- Datum: seam y 0, rails' underside z 0, hinge axis at x 0, z 24.
- This half closes the body of an adaptor on a 20 V battery, and houses the click mechanism of its lamp hinge.
- Battery: rail edge 22.5 from seam, 2.8 thick; roof z 11.7; latch pocket x -80 to -73, up to z 14.5; end stop x -9.5.
- Left half: 6.2 post on the hinge axis, ending at y 2; boss at (-86.2, 23.5); both take 3 mm screws. Hooks 8.8 wide at x -60 and -45 reach y 14, barbs facing down at y 11. Tongues 1 thick stand 1.2 past the seam: x -88 to -77.5 at z 29.5 to 30.5, x -74.5 to -33 at z 31.5 to 32.5, and x -9.5 to -8.5 at z 2 to 9.
- Lamp head, folded: rests at z 31.5 as far as x -38.1, then slopes down to z 24 at x -31.5 and runs on at that height to the drum; a hollow in its back, up to z 34, spans x -78.4 to -28.8 at its top, slopes out to x -19 at z 24, and reaches y 18.4.
- Lamp drum: radius 14.5 out to y 9.3, then journal radius 12.3, end face y 12.5. Its stop, radius 10.3 to 12.3, reaches y 20.5, comes down to 3.4 above the axis at x 10 to 12, and brings 2.2 N·m.
- 4 mm ball at x 8.5, z 24, centre y 13.7; spring 3.8 wide, 8.8 long when fitted, 12 N.
- Board: 1.6 thick, underside z 18.2, edge y 25.7, notched at x -67 and -35.5; a plug at x -58.5 or -44 pushes it toward this half with 35 N. Charging socket nose 8.4 at (-51, 24.3).
- Contact flange: 19 x 1.6, over a body 14.6 x 34, centre x -26.5, underside z 13.6.
- 50,000 yearly.

The journal, spring and screws all lie along the hinge axis, so this half is a PC-ABS moulding drawn that way.

A 9 mm sleeve meets the left half's post and carries the screw's head, so tightening loads the post and not the drum. Round it, a bore of about 12.4 mm radius gives the journal 0.1 mm of play.

The ball runs in a 4.2 mm guide. Its floor is 24 mm from the seam and narrows to 3.72 mm, so that it grips the 3.8 mm spring while the half is turned over for closing. The guide stands on a thick web whose top is the lamp's stop.

Beds in the floor lead the hooks to two windows, where the barbs catch and can be pushed free again. The windows cross the draw, so a slide in the battery channel must form them and pull down out of the floor before the half leaves its core. Two slotted ribs key into the board's edge and take the plug's push. The nearer one takes 35 x 23 / 31.5 = 25.6 N, nominally 25.6 / (1.2 x 1.6) = 13 MPa.

CAD program (CadQuery, mm):

```python
"""Right housing."""

import math
import cadquery as cq

WALL, RIB, DRAFT, PLAY = 2, 1.2, 0.5, 0.2
FRONT, REAR, HALF, TOP, HINGE_Z = -91, -7.5, 28.5, 31.5, 24
STEP_TOP, STEP_FOOT, LEDGE = -38.5, -31.5, HINGE_Z - 0.3
CHIN, HEEL, NOSE_HALF, NOSE_CUT, EDGE = 17, -73, 22, 6, 1.5
PAD_FRONT, PAD_KNEE, PAD_FOOT, PAD_HALF, PAD_TOP = -77.5, -29, -20, 18, 33.5
SKIRT_REAR, SKIRT_HALF, SKIRT_R, SKIRT_RIM, SKIRT_STEP = -9, 36.5, 12, 2, 4.5
BULGE_HALF, BULGE_TOP, CREASE = 33, 8.5, 15
BARREL_R, BARREL_IN, BARREL_OUT = 14.5, 9.5, 27.5
DISH_R, DISH_FLAT, DISH_Y, DISH_BLEND = 11.5, 8, 25.5, 2
RAIL_Y, RAIL_TOP, RAIL_LEAD, CHANNEL_TOP, FLOOR = 22.5, 2.8, 1.5, 11.7, 13.4
LATCH_X, LATCH_LONG, LATCH_TOP = -80, 7, 14.5
END_SCREW = (-86.2, 23.5)
END_SEAT = 2.5
CLEAR_3 = 3.2
HEAD_3 = 6.2
TONGUE_T, TONGUE_LONG, TONGUE_PLAY = 1, 1.2, 0.1
SNAP_XS = (-60, -45)
SNAP_WIDE = 9
SNAP_Z = 12.9
SNAP_LONG = 11
SNAP_TIP = 14
DRUM_FACE = 12.5
JOURNAL_R = 12.3
RUN = 0.1
POST_D, POST_END, SLEEVE_D = 6.2, 2, 9  # a longer post can't be cored, so a sleeve meets it
HINGE_SEAT = POST_END + WALL
STOP_FACE = 3.4
DIMPLE_R = 8.5
BALL_D, BALL_PLAY, SPRING_D, SPRING_WIRE, SPRING_SEAT, SPRING_GRIP = 4, 0.2, 3.8, 0.6, 24, 0.08
BOARD_HALF = 25.7
BOARD_Z = 18.2
BOARD_T = 1.6
BOARD_TOP = BOARD_Z + BOARD_T
BOARD_RIBS = (-67, -35.5)
RIB_Y = 22
KEY_Y = 24.6
JACK = (-51, BOARD_TOP + 4.5)
JACK_NOSE = 8.4
BLOCK_X, BLOCK_Z, BLOCK_LONG, BLOCK_HALF, FLANGE, FLANGE_T = -26.5, FLOOR + PLAY, 14.6, 17, 2.2, 1.6
SIDE = "XZ"  # extrudes from the seam toward the left wall
HINGE = (0, HINGE_Z)


def draw(work, outline, inset, radius):
    """Draws an outline with its sides moved in; radius rounds every corner but the first."""
    points = [cq.Vector(x, y) for x, y in outline]
    area = sum(a.cross(b).z for a, b in zip(points, points[1:] + points[:1]))
    up = cq.Vector(0, 0, math.copysign(1, area))
    for i, point in enumerate(points):
        before = (point - points[i - 1]).normalized()
        after = (points[(i + 1) % len(points)] - point).normalized()
        inward = up.cross(before) + up.cross(after)
        corner = point + inward * (2 * inset / inward.dot(inward))
        if i == 0:
            work = work.moveTo(corner.x, corner.y)
        elif radius:
            bend = before.getAngle(after)
            r = radius - inset if before.cross(after).dot(up) > 0 else radius + inset
            start = corner - before * (r * math.tan(bend / 2))
            middle = corner + (after - before).normalized() * (r / math.cos(bend / 2) - r)
            end = corner + after * (r * math.tan(bend / 2))
            work = work.lineTo(start.x, start.y).threePointArc((middle.x, middle.y), (end.x, end.y))
        else:
            work = work.lineTo(corner.x, corner.y)
    return work.close()


def prism(plane, outline, depth, taper=0, radius=0, start=0):
    """Extrudes an outline from start; its walls lean in by taper."""
    work = cq.Workplane(plane).workplane(offset=start)
    base = draw(work, outline, 0, radius)
    if not taper:
        return base.extrude(depth)
    inset = depth * math.tan(math.radians(taper))
    return draw(work.workplane(offset=depth), outline, inset, radius).loft(ruled=True)


def turned(profile, place=HINGE):
    """Revolves (radius, depth from the seam) about an axis across the seam."""
    x, z = place
    plane = cq.Plane((x, 0, z), (1, 0, 0), (0, 0, -1))
    return cq.Workplane(plane).polyline(profile).close().revolve(360, (0, 0, 0), (0, 1, 0))


def rod(place, d, depth, taper=0, start=0):
    end_r = d / 2 - depth * math.tan(math.radians(taper))
    return turned([(0, start), (d / 2, start), (end_r, start + depth), (0, start + depth)], place)


def span(x0, x1, y0, y1):
    return [(x0, y0), (x1, y0), (x1, y1), (x0, y1)]


def around(centre, wide, high):
    x, y = centre
    return span(x - wide / 2, x + wide / 2, y - high / 2, y + high / 2)


def nose(inward=0):
    """What comes off the front corner."""
    x, y, run = FRONT + inward, -NOSE_HALF, HALF - NOSE_HALF
    return prism("XY", [(x - NOSE_CUT, y + run), (x + 3 * NOSE_CUT, y - 3 * run), (x - NOSE_CUT, y - 3 * run)], PAD_TOP + 1, start=-1)


def housing_skin():
    """The outside of a housing half, on the left of the seam."""
    # Body, with a chamfer round its top
    skin = (
        prism(SIDE, [(HEEL, 0), (0, 0), (0, LEDGE), (STEP_FOOT, LEDGE), (STEP_TOP, TOP), (FRONT, TOP), (FRONT, CHIN)], HALF, DRAFT)
        .cut(prism("XY", [(5, 9), (REAR + 0.5, 9), (SKIRT_REAR, EDGE - HALF), (SKIRT_REAR - 10.5, -HALF - 2 * EDGE),
                          (SKIRT_REAR - 10.5, -50), (5, -50)], TOP, radius=3))
        .cut(nose())
    )
    skin = skin.edges().filter(
        lambda e: e.BoundingBox().zmin > LEDGE - 1 and e.Center().y < -1 and e.Center().x < -BARREL_R
        and (e.Center().y < 0.1 - HALF or e.Center().x < FRONT + NOSE_CUT)
    ).chamfer(EDGE)
    skin = skin.edges().filter(
        lambda e: e.Center().z > CHIN + 1 and e.Center().y < -0.5 and e.Center().x < -BARREL_R
    ).fillet(1)

    # Skirt over the battery's rails
    sections = [
        cq.Sketch().rect(120 - 2 * (SKIRT_HALF - half), 2 * half).vertices().fillet(SKIRT_R - SKIRT_HALF + half)
        .moved(cq.Location(cq.Vector(0, 0, z)))
        for z, half in ((0, SKIRT_HALF), (SKIRT_RIM, SKIRT_HALF), (SKIRT_STEP, BULGE_HALF), (CREASE, BULGE_HALF))
    ]
    skirt = cq.Workplane("XY", origin=(SKIRT_REAR - 60, 0, 0)).placeSketch(*sections).loft(ruled=True)
    skirt = skirt.edges().filter(lambda e: min(abs(e.Center().z - z) for z in (SKIRT_RIM, SKIRT_STEP)) < 0.01).fillet(1)
    skirt = (
        skirt
        .cut(prism("YZ", [(-HALF, CREASE), (-BULGE_HALF, BULGE_TOP), (-SKIRT_HALF, BULGE_TOP), (-SKIRT_HALF, CREASE)], -FRONT, start=FRONT))
        .intersect(prism(SIDE, [(HEEL, 0), (0, 0), (0, LEDGE), (FRONT, LEDGE), (FRONT, CHIN)], SKIRT_HALF + 1, DRAFT))
        .cut(nose())
    )

    # Raised pad that the head folds over
    pad = prism(SIDE, [(PAD_FRONT, 20), (PAD_FOOT, 20), (PAD_FOOT, LEDGE - 0.5), (PAD_KNEE, PAD_TOP), (PAD_FRONT, PAD_TOP)], PAD_HALF, DRAFT)
    pad = pad.edges().filter(lambda e: abs(e.Center().x - PAD_KNEE) < 1).fillet(6)
    pad = pad.edges("<Y").edges("<X").fillet(3)
    pad = pad.edges().filter(lambda e: e.Center().y < -1 and e.BoundingBox().zmin > 21).fillet(0.8)

    # Barrel on its gusset, with a dished end
    skin = (
        skin.union(skirt).union(pad)
        .cut(turned([(BARREL_R - PLAY, BARREL_OUT), (BARREL_R + 4, HALF + 1), (0, HALF + 1), (0, BARREL_OUT)]))
        .union(prism(SIDE, [(SKIRT_REAR - 1, 9.7), (-4.5, 10.5), (SKIRT_REAR - 1, 16)], BARREL_OUT - 0.5, DRAFT))
        .union(turned([(0, 0), (BARREL_R + 0.1, 0), (BARREL_R - 0.15, BARREL_OUT - 0.4), (BARREL_R - 0.55, BARREL_OUT), (0, BARREL_OUT)]))
        .cut(turned([(0, DISH_Y), (DISH_FLAT, DISH_Y), (DISH_R, BARREL_OUT), (0, BARREL_OUT)]))
    )
    return skin.edges("%CIRCLE").filter(
        lambda e: abs(e.Center().x) < 0.1 and e.Center().y < 0.1 - DISH_Y and e.radius() < DISH_R + 0.1
    ).fillet(DISH_BLEND)


def hook(way):
    """Corners of the groove that takes one edge of the contact block's flange"""
    tip, under = BLOCK_X - way * (BLOCK_LONG / 2 + 2 * PLAY), BLOCK_Z + FLANGE_T + 0.25
    root = BLOCK_X - way * (BLOCK_LONG / 2 + FLANGE + 0.3)
    return [(root - way * RIB, FLOOR), (root - way * RIB, under + RIB), (tip, under + RIB), (tip, under), (root, under), (root, FLOOR)][::way]


def housing_room():
    """The hollow of a housing half: bay for the board, channel for the battery, space for the drum"""
    roof, shelf, pad_roof, wall_y, inner = TOP - WALL, LEDGE - WALL, PAD_TOP - WALL, HALF - WALL, BULGE_HALF - WALL
    latch_end, floor_t = LATCH_X + LATCH_LONG, FLOOR - CHANNEL_TOP
    room = (
        prism(SIDE, [(SKIRT_REAR, FLOOR), (SKIRT_REAR, shelf), (STEP_FOOT - 1, shelf), (STEP_TOP - 1, roof),
                     (FRONT + WALL, roof), (FRONT + WALL, CHIN + 1), (HEEL - 11, FLOOR),
                     (LATCH_X - floor_t, FLOOR), (LATCH_X - floor_t, LATCH_TOP + floor_t), (latch_end + 0.7, LATCH_TOP + floor_t),
                     (latch_end + 3.5, FLOOR), *hook(1), *hook(-1)], wall_y, DRAFT, radius=0.4)
        .union(prism(SIDE, [(PAD_FRONT + WALL, 20), (PAD_FOOT - 1.3, 20), (PAD_FOOT - 1.3, shelf - 0.3), (PAD_KNEE - 0.3, pad_roof - 1.2),
                            (PAD_KNEE - 2.5, pad_roof), (PAD_FRONT + WALL, pad_roof)], PAD_HALF - WALL, DRAFT, radius=0.5))
        .cut(nose(1.35 * WALL))
        .cut(turned([(0, 0), (BARREL_R - 0.3, 0), (BARREL_R, wall_y - 1.5), (BARREL_R + 3, wall_y + PLAY), (0, wall_y + PLAY)]))
    )

    # Ribs with a flared slot for the board's edge
    slot_top = BOARD_TOP + PLAY
    for x in BOARD_RIBS:
        room = (
            room
            .cut(prism(SIDE, span(x - RIB / 2, x + RIB / 2, FLOOR - 1, TOP), HALF - RIB_Y, -DRAFT, start=RIB_Y))
            .union(prism("YZ", [(-KEY_Y, BOARD_Z), (-RIB_Y - 1.2, BOARD_Z), (-RIB_Y, BOARD_Z - 1), (-RIB_Y, slot_top + 1),
                                (-RIB_Y - 1.2, slot_top), (-KEY_Y, slot_top)], 2 * RIB, start=x - RIB))
        )

    # Battery channel with its rail, the latch's recess, and the opening for the contact block
    channel = (
        prism("YZ", [(0, -1), (-RAIL_Y, -1), (-RAIL_Y, RAIL_TOP), (-inner, RAIL_TOP + 0.1), (-inner, BULGE_TOP - 0.6),
                     (-HALF, CHANNEL_TOP - 0.25), (0, CHANNEL_TOP)], -FRONT, start=FRONT)
        .intersect(prism("XY", [(FRONT, 0), (REAR - WALL, 0), (SKIRT_REAR - WALL, -25), (SKIRT_REAR - 5.5, -27), (SKIRT_REAR - 7.5, -29.5),
                                (SKIRT_REAR - 11, -inner), (FRONT, -inner)], TOP, start=-1))
    )
    # Lead-in at the rail's tip, on top and inside
    start, end = HEEL - 6, HEEL + 6
    return (
        room.union(channel)
        .union(prism(SIDE, [(start, RAIL_TOP - 2 * RAIL_LEAD + 0.5), (end, RAIL_TOP + 0.5), (start, RAIL_TOP + 0.5)],
                     inner - RAIL_Y + 1, DRAFT, start=RAIL_Y - 1))
        .union(prism("XY", [(start, -RAIL_Y - 2 * RAIL_LEAD), (end, 0.5 - RAIL_Y), (start, 0.5 - RAIL_Y)], RAIL_TOP + 2, start=-1))
        .union(prism(SIDE, [(LATCH_X, LATCH_TOP - 4.5), (latch_end + 4.5, LATCH_TOP - 4.5), (latch_end, LATCH_TOP), (LATCH_X, LATCH_TOP)],
                     wall_y, DRAFT, radius=0.5))
        .union(prism(SIDE, around((BLOCK_X, FLOOR - 1), BLOCK_LONG + 3 * PLAY, 4), BLOCK_HALF + PLAY, DRAFT))
        .union(rod(HINGE, 2 * BARREL_R + 1, BARREL_IN, DRAFT))
    )


TONGUES = [(FRONT + WALL + 1, PAD_FRONT, TOP - WALL), (PAD_FRONT + WALL + 1, PAD_KNEE - 4, PAD_TOP - WALL)]
REAR_TONGUE = (REAR - WALL, REAR - WALL + TONGUE_T, 2, 9)  # from x, to x, from z, to z
SNAP_WINDOWS = [(x - SNAP_WIDE / 2 - PLAY, x + SNAP_WIDE / 2 + PLAY, SNAP_LONG - 0.1, SNAP_TIP + 0.4) for x in SNAP_XS]


def right_skin():
    """Still on the left of the seam; the finished half is mirrored."""
    return (
        housing_skin()
        .cut(rod(END_SCREW, HEAD_3, HALF, -DRAFT, start=END_SEAT))
        .cut(rod(HINGE, HEAD_3, BARREL_OUT, -DRAFT, start=HINGE_SEAT))
    )


bore, mouth = JOURNAL_R + RUN, DRUM_FACE + 0.3
right = right_skin().cut(housing_room().cut(rod(END_SCREW, HEAD_3 + 2.6, HALF, -DRAFT)))

# The barrel's hollow, the spring's tube on a web whose top is the open stop, and the sleeve that seats on the post
hollow = (
    turned([(0, 0), (bore + 0.1, 0), (bore - 0.15, BARREL_OUT - WALL), (DISH_R - 0.3, BARREL_OUT - WALL), (DISH_FLAT, DISH_Y - 1.8), (0, DISH_Y - 1.8)])
    .cut(rod((DIMPLE_R, HINGE_Z), BALL_D + 2.6, BARREL_R, -DRAFT, start=mouth))
    .cut(prism(SIDE, span(SLEEVE_D / 2 - 1, BARREL_R, HINGE_Z - 2.4, HINGE_Z + STOP_FACE), BARREL_R, -DRAFT, start=mouth))
)
right = (
    right.cut(hollow)
    .union(turned([(0, 0.5), (SLEEVE_D / 2, 0.5), (SLEEVE_D / 2 + 0.25, DISH_Y - 1), (HEAD_3 / 2 + PLAY, DISH_Y - 1),
                   (HEAD_3 / 2, HINGE_SEAT), (0, HINGE_SEAT)]))
    .cut(rod(HINGE, POST_D + 2 * PLAY, POST_END))
)

# The ball's guide; its floor grips the spring's end coil, so that the spring stays in when the half is turned over
guide, grip = (BALL_D + BALL_PLAY) / 2, (SPRING_D - SPRING_GRIP) / 2
right = (
    right
    .cut(turned([(0, DRUM_FACE), (guide + 0.6, DRUM_FACE), (guide, DRUM_FACE + 0.6), (guide - 0.09, SPRING_SEAT - 1.2),
                 (grip, SPRING_SEAT - SPRING_WIRE), (grip, SPRING_SEAT), (0, SPRING_SEAT)], (DIMPLE_R, HINGE_Z)))
    .cut(rod(END_SCREW, CLEAR_3, HINGE_SEAT + 1))
    .cut(rod(HINGE, CLEAR_3, HINGE_SEAT + 1))
    .cut(rod(JACK, JACK_NOSE + 2 * PLAY, 4, start=BOARD_HALF))
)

# A bed for each snap hook, and the window that it catches in
for x0, x1, y0, y1 in SNAP_WINDOWS:
    right = (
        right
        .cut(prism(SIDE, span(x0, x1, SNAP_Z - PLAY, FLOOR + 1), y1, DRAFT))
        .cut(prism("XY", span(x0, x1, -y1, -y0), 3, start=CHANNEL_TOP - 1))
    )

# Rebates for the tongues, and the seam's shadow line
x0, x1, z0, z1 = REAR_TONGUE
right = right.cut(prism(SIDE, span(x0 - 1, x1 + TONGUE_PLAY, z0 - PLAY, z1 + PLAY), TONGUE_LONG + PLAY))
for x0, x1, z in TONGUES:
    right = (
        right
        .cut(prism(SIDE, span(x0 - PLAY, x1 + PLAY, z - 1, z + TONGUE_T + TONGUE_PLAY), TONGUE_LONG + PLAY))
        .cut(prism(SIDE, span(x0 - 4, x1 + 4, z + 1, z + 3), PLAY))
    )

result = right.mirror("XZ")
```
